- Holds a tiny camera in the nose of a toy aircraft, closes the slot that it is fitted through, and frames the lens.
- Datum: floor centre under the aircraft, z up, camera looking along −y; mm.
- Camera: block 6 × 6 × 2, front face at y −13.4, centre at z 5. Its barrel is 5 diameter and 1.7 long; a 1.2 glass stands 0.45 beyond it. It is fitted from behind and glued in.
- Shell: the slot is 7.7 wide with a round lower end about the lens, and 8.2 wide at its open top, z 14. The wall is 0.95 thick, on a cone about z, of 15.07 radius at z 5 and 15.7 at z 14.
- Two ribs behind the wall, at x 3.4 to 4.8 on either side, have front faces at y −12.3.
- The canopy closes the slot's top at z 14.1.
- Knocks on the nose in crashes, indoors.
- Quantity: 200,000 yearly.

The slot is open at the top, so the surround slides down it and needs no fastener of its own. It is moulded in ABS along the lens axis.

A strip 7.5 to 8.0 mm wide fills the slot with 0.1 mm play each side and follows the wall's cone. Flanges reach 0.5 mm beyond the strip, behind the wall, and back to 0.1 mm from the ribs, so the piece has only about 0.2 mm of play along the lens axis. They stand 6.1 mm apart and keep the camera's block upright.

The ring is 7 mm across and ends at y −16.6, ahead of the glass, so a knock meets the ring first. Its bore is 5.2 mm for the barrel and narrows to a 1.5 mm aperture round the glass. The groove round the ring needs two splits in the mould.

The part in CadQuery (millimetres):

```python
"""Lens surround."""

import math
import cadquery as cq

WALL = 0.95
DRAFT = 1.5
SEAM_Z = 14
BODY_R = 15.7
BOWL_DRAFT = 4
NOSE_W = 11.2
GUIDE_Y = -12.3
LENS_Z, LENS_FRONT_Y = 5, -16.6
STRIP_TOP_W, STRIP_END_D, STRIP_PLAY = 8.0, 7.5, 0.1
FLANGE_LAP, FLANGE_Z, CAMERA_PLAY = 0.5, 3.6, 0.1  # the flanges also keep the camera's block upright
RING_D, RING_L, RING_EDGE, RING_STEP, GROOVE_W, GROOVE_DEPTH = 7.0, 0.6, 0.2, 0.05, 0.6, 0.2
RECESS_D, RECESS_DEPTH, RECESS_TAPER, APERTURE_D, APERTURE_L = 3.6, 0.7, 0.1, 1.5, 0.6
CAMERA_SEAT_Y = -13.4
CAMERA_W = 6
BARREL_D = 5
BARREL_PLAY = 0.2
BARREL_LEAD = 0.3


def lean(height, degrees):
    return height * math.tan(math.radians(degrees))


def bowl_cone(inset=0.0):
    """The cone on which the shell's wall and the lens strip lie."""
    r = BODY_R - inset
    return cq.Workplane(obj=cq.Solid.makeCone(r - lean(SEAM_Z, BOWL_DRAFT), r, SEAM_Z))


back = GUIDE_Y - STRIP_PLAY


def strip_outline(grow=0.0):
    """The lens strip seen from the front."""
    r = STRIP_END_D / 2 + grow
    half = r + (STRIP_TOP_W - STRIP_END_D) / 2
    return (
        cq.Workplane("XZ", origin=(0, back, 0))
        .moveTo(-r, LENS_Z)
        .lineTo(-half, SEAM_Z)
        .lineTo(half, SEAM_Z)
        .lineTo(r, LENS_Z)
        .threePointArc((0, LENS_Z - r), (-r, LENS_Z))
        .close()
    )


flanges = (  # they run behind the nose's wall
    strip_outline(FLANGE_LAP)
    .extrude(back - LENS_FRONT_Y)
    .cut(cq.Workplane("XY").box(CAMERA_W + CAMERA_PLAY, 3 * BODY_R, SEAM_Z, centered=(True, True, False)))
    .cut(cq.Workplane("XY").box(NOSE_W, 3 * BODY_R, FLANGE_Z, centered=(True, True, False)))
    .intersect(bowl_cone(WALL + STRIP_PLAY))
)
surround = (
    strip_outline()
    .extrude(back - LENS_FRONT_Y)
    .intersect(bowl_cone())
    .cut(bowl_cone(WALL + STRIP_PLAY))
    .union(flanges)
)

# The stepped ring, which also holds the camera's barrel
step_y, floor_y = LENS_FRONT_Y + RING_L, LENS_FRONT_Y + RECESS_DEPTH
r = RING_D / 2
ring = (
    cq.Sketch()
    .polygon([
        (0, LENS_FRONT_Y),
        (r, LENS_FRONT_Y),
        (r, step_y),
        (r - GROOVE_DEPTH, step_y + GROOVE_W / 2),
        (r + RING_STEP, step_y + GROOVE_W),
        (r + RING_STEP + lean(CAMERA_SEAT_Y - step_y - GROOVE_W, DRAFT), CAMERA_SEAT_Y),
        (0, CAMERA_SEAT_Y),
        (0, LENS_FRONT_Y),
    ])
    .vertices(cq.selectors.BoxSelector((r / 2, LENS_FRONT_Y - 1, -1), (2 * r, CAMERA_SEAT_Y - 1, 1)))
    .fillet(RING_EDGE)
    .reset()
)
lens_plane = cq.Workplane("XY", origin=(0, 0, LENS_Z))
surround = surround.union(lens_plane.placeSketch(ring).revolve(360, (0, 0, 0), (0, 1, 0)))

bore_r, bore_y = (BARREL_D + BARREL_PLAY) / 2, floor_y + APERTURE_L
bore = (
    cq.Workplane("XY", origin=(0, 0, LENS_Z))
    .polyline([
        (0, LENS_FRONT_Y),
        (RECESS_D / 2, LENS_FRONT_Y),
        (RECESS_D / 2 - RECESS_TAPER, floor_y),
        (APERTURE_D / 2, floor_y),
        (APERTURE_D / 2, bore_y),
        (bore_r, bore_y),
        (bore_r, CAMERA_SEAT_Y - BARREL_LEAD),
        (bore_r + BARREL_LEAD, CAMERA_SEAT_Y),
        (0, CAMERA_SEAT_Y),
    ])
    .close()
    .revolve(360, (0, 0, 0), (0, 1, 0))
)

result = surround.cut(bore)
```
